A breaker's spring mechanism is switched by hand through an opening in its cover. Measure from the pivot axis and mid-plane; 0° points to the line end, 90° straight out.
- Mounts on a steel arm's flat bridge, 46 mm from the pivot and 1.5 mm thick. The bridge runs 10.2 mm to the line side and 12 mm to the load side of its M3 thread. Spring hooks stand 2.8 mm proud of it, 9.8 mm either side and 3 mm to the line side of the thread.
- Turns from 63° (on) to 109° (reset).
- The cover's opening is about 32.5 mm wide and spans 54° to 122° at 50.6 mm radius. It must stay shut in every position.
- The mechanism counts as live. Walls round it, 46 mm across outside, end at 46.9 mm radius and must be lapped.
- At least 20 mm of grip ahead of the surround, which is 52 mm ahead of the pivot.
- Survives 150 N at its end; 5,000 operations.
- Self-extinguishing; 60,000 a year.

The opening spans 68° and the handle turns 46°, so a curved shield needs at least 114° to keep it shut. I give it 115°, at 50 mm radius and 2.5 mm thick. Wings widen its middle to 52 mm, which laps the walls round the live mechanism by 3 mm a side.

The grip ends 85 mm from the pivot. Switched on, that is 85 × cos 27° = 76 mm out, or 24 mm ahead of the surround.

Glass-filled, flame-retardant nylon insulates and is stiff, and injection moulding makes shield and grip in one piece. Two pockets from beneath keep thick sections out of the grip. At its foot 150 N × 35 mm acts on about 700 mm³, or 7.5 MPa.

Lips 1.5 mm deep sit over the bridge's edges, and hollows clear the spring hooks. An M3 screw goes in down a bore in the grip. Tipping over the bridge's nearer edge loads it with 150 × 39 / 10.2 = 570 N, about 114 MPa; to be tested.

The screw is as live as the arm, and an open bore would leave its head, 34 mm down, within reach of a wire or a tool from the front. So a silicone plug is pressed down the bore onto the head before the breaker is energised. I ask the plug's designer for 6 mm of length and 6.8 mm across, tapering to 6.4 mm at the end that goes in first. The bore takes that end in at its 6.6 mm mouth and narrows to about 6 mm over the head, so it squeezes the plug by about a tenth and grips it.

The model, in OpenSCAD:

```openscad
// Handle. About its pivot, with the grip along z.

$fn = 96;
eps = 0.01;

SIDES = [-1, 1];
DRAFT = 0.6;
WALL = 2.5;
PLAY = 0.2;
ON = 27;
ARM_TOP = 46;
BRIDGE = [-12, 10.24];  // the bridge's edges, to the load side and line side of the screw
HOOK_AT = 3;
SPRING_X = 9.8;
MAIN_SPRING = 12.4;  // diameter
SHIELD_R = 50;
SHIELD_ENDS = [35, 150];
GRIP_R = 85;
GRIP_HALF = 15.5;
WINGS = [60, 128];  // they lap the walls round the mechanism, which counts as live
WING_HALF = 26;

function unit(v) = v / norm(v);

// The arc that rounds corner p, between its neighbours a and b, counterclockwise.
function arc(a, p, b, radius) =
    let (
        u = unit(a - p),
        v = unit(b - p),
        half = acos(u * v) / 2,
        centre = p + unit(u + v) * radius / sin(half),
        from = p + u * radius / tan(half) - centre,
        start = atan2(from.y, from.x),
        steps = ceil($fn / 4)
    )
    [for (i = [0 : steps])
        let (angle = start + (180 - 2 * half) * i / steps)
        centre + radius * [cos(angle), sin(angle)]];

function flat(c) = [c[0], c[1]];

// A polygon, in which a third number rounds that corner.
module outline(corners) {
    n = len(corners);
    polygon([for (i = [0 : n - 1])
        each len(corners[i]) == 3
            ? arc(flat(corners[(i + n - 1) % n]), flat(corners[i]),
                  flat(corners[(i + 1) % n]), corners[i][2])
            : [corners[i]]]);
}

// A rectangle, extruded so that it narrows from one depth to the other.
module block(xs, ys, start, end, draft = DRAFT) {
    height = abs(end - start);
    width = abs(xs[1] - xs[0]);
    depth = abs(ys[1] - ys[0]);
    inset = 2 * height * tan(draft);
    translate([(xs[0] + xs[1]) / 2, (ys[0] + ys[1]) / 2, start])
        mirror([0, 0, end < start ? 1 : 0])
            linear_extrude(height = height, scale = [1 - inset / width, 1 - inset / depth])
                square([width, depth], center = true);
}

// A round peg that narrows downwards.
module peg(diameter, top, bottom) {
    height = top - bottom;
    translate([0, 0, bottom])
        cylinder(h = height, d1 = diameter - 2 * height * tan(DRAFT), d2 = diameter);
}

// A side view, extruded to both sides of x.
module across(half, x = 0) {
    translate([x, 0, 0])
        rotate([90, 0, 90])
            linear_extrude(height = 2 * half, center = true)
                children();
}

module sector(inside, outside, ends) {
    intersection() {
        difference() {
            circle(outside, $fn = 360);
            circle(inside, $fn = 360);
        }
        polygon([[0, 0],
            for (angle = [ends[0], (ends[0] + ends[1]) / 2, ends[1]])
                2 * outside * [cos(angle), sin(angle)]]);
    }
}

grip = [[-6.8, SHIELD_R - 2], [5.6, SHIELD_R - 2], [5, GRIP_R - 9], [4.6, GRIP_R, 2],
        [-4.6, GRIP_R, 2], [-4.8, GRIP_R - 9]];

module grip() {
    intersection() {
        block([-GRIP_HALF, GRIP_HALF], [-8, 8], SHIELD_R - 2, GRIP_R);
        across(GRIP_HALF + 1) outline(grip);
        rotate([90, 0, 0])
            linear_extrude(height = 18, center = true)
                outline([[GRIP_HALF, 0], [GRIP_HALF, GRIP_R, 2.5],
                         [-GRIP_HALF, GRIP_R, 2.5], [-GRIP_HALF, 0]]);
    }
}

module handle() {
    difference() {
        union() {
            grip();
            across(17.6) sector(SHIELD_R - WALL, SHIELD_R, SHIELD_ENDS);
            across(WING_HALF) sector(SHIELD_R - WALL, SHIELD_R, WINGS);
            // sits astride the arm
            block([-15, 15], [BRIDGE[0] - 1.7, BRIDGE[1] + 1.7], SHIELD_R - 2.2, ARM_TOP - 1.5);
        }
        across(18)
            rotate(ON)
                polygon([[0, SHIELD_R - 0.3], [1, SHIELD_R + 0.5], [-1, SHIELD_R + 0.5]]);
        block([-16, 16], [BRIDGE[0] - PLAY, BRIDGE[1] + PLAY], ARM_TOP - 1.5 - eps, ARM_TOP, 0);
        for (s = SIDES) {
            block([s * 5, s * 13], [-3.6, 2.8], ARM_TOP - eps, GRIP_R - 3, 1.5);
            // for the hooks
            across(2, s * SPRING_X)
                translate([HOOK_AT, ARM_TOP - 3.4])
                    circle(MAIN_SPRING / 2 + PLAY);
        }
        peg(6.6, GRIP_R + eps, ARM_TOP + 3);  // narrows to grip the silicone plug over the live screw
        peg(3.4, ARM_TOP + 3 + eps, ARM_TOP - eps);
    }
}

handle();
```
